Behind an opening 60.6 mm square in a 1 mm wing or tail skin, a removable cover carries the servo that moves a control surface. We need the part inside the skin that the cover is screwed to, 160 a year. The cover is 59.6 mm square and 2.2 mm thick and must lie flush with the outside; its four 2.2 x 6.5 mm tapping screws sit 25.5 mm from the centre both ways. The servo and its posts, up to 42 x 50 mm, pass through with the cover. A stalled servo pushes with 109 N along the chord, about 8 mm outside the skin and 16.5 mm to one side of the opening's centre. Towards the hinge, a spar leaves 37.5 mm from the opening's centre.

The cover is thicker than the skin, so the frame needs a step as well as screw holes. Sintered PA12 gives both in one piece, holds tapping screws directly and bonds to the skin.

The frame is 72 x 70 mm and 5.5 mm thick. The 70 mm run along the chord, which leaves 2.5 mm to the spar. A recess 60.6 mm square and 1.1 mm deep continues the skin's opening, so the 2.2 mm cover ends flush. Around it, a band of 4.7 to 5.7 mm is glued to the skin.

Under the recess 4.4 mm of nylon remains. The screws reach 4.3 mm into it, through 1.7 mm pilot holes that run right through.

The middle is open in a cross of 43 x 54 and 56 x 43 mm. That passes the servo and its posts, yet leaves solid corners for the screws. At stall each screw takes 109 / 4 = 27 N of shear along the chord. The push runs 16.5 mm off centre, and its twist of 109 x 16.5 = 1,800 N mm adds 1,800 / (4 x 36) = 12.5 N at 45 degrees to that, so the two screws on its side take 37 N. The push acting outside the skin adds a pull of about 11 N.

CAD program (FreeCAD, mm):

```python
"""Servo frame.

The origin is on the skin's outside, under the hinge. y runs forward along the chord, with the opening's centre at 44, and z points into the wing or tail.
"""

import FreeCAD as App
import Part
from FreeCAD import Vector

GLUE = 0.1
PILOT = 1.7
SKIN = 1
BAY_Y, BAY, BAY_RIM, BAY_SCREW = 44, 60, 6, 25.5  # opening in the lower skin, ahead of the hinge
COVER_T, FRAME_T = 2.2, 5.5
BAY_SCREWS = [(x, BAY_Y + y) for x in (-BAY_SCREW, BAY_SCREW) for y in (-BAY_SCREW, BAY_SCREW)]


def rounded_box(width, length, height, radius, z):
    """Box centred on the bay, standing on z, with its upright edges rounded."""
    box = Part.makeBox(width, length, height, Vector(-width / 2, BAY_Y - length / 2, z))
    upright = [e for e in box.Edges if e.BoundBox.ZLength > height / 2]
    return box.makeFillet(radius, upright)


bottom = SKIN + GLUE
frame = rounded_box(BAY + 2 * BAY_RIM, BAY + 2 * BAY_RIM - 2, FRAME_T, 5, bottom)
cuts = [
    rounded_box(43, BAY - 6, FRAME_T, 2, bottom),
    rounded_box(BAY - 4, 43, FRAME_T, 2, bottom),
]
for x, y in BAY_SCREWS:
    cuts.append(Part.makeCylinder(PILOT / 2, FRAME_T, Vector(x, y, bottom)))
cuts.append(rounded_box(BAY + 0.6, BAY + 0.6, COVER_T, 4, 0))
for tool in cuts:
    frame = frame.cut(tool)

result = frame.removeSplitter()
Part.show(result)
```
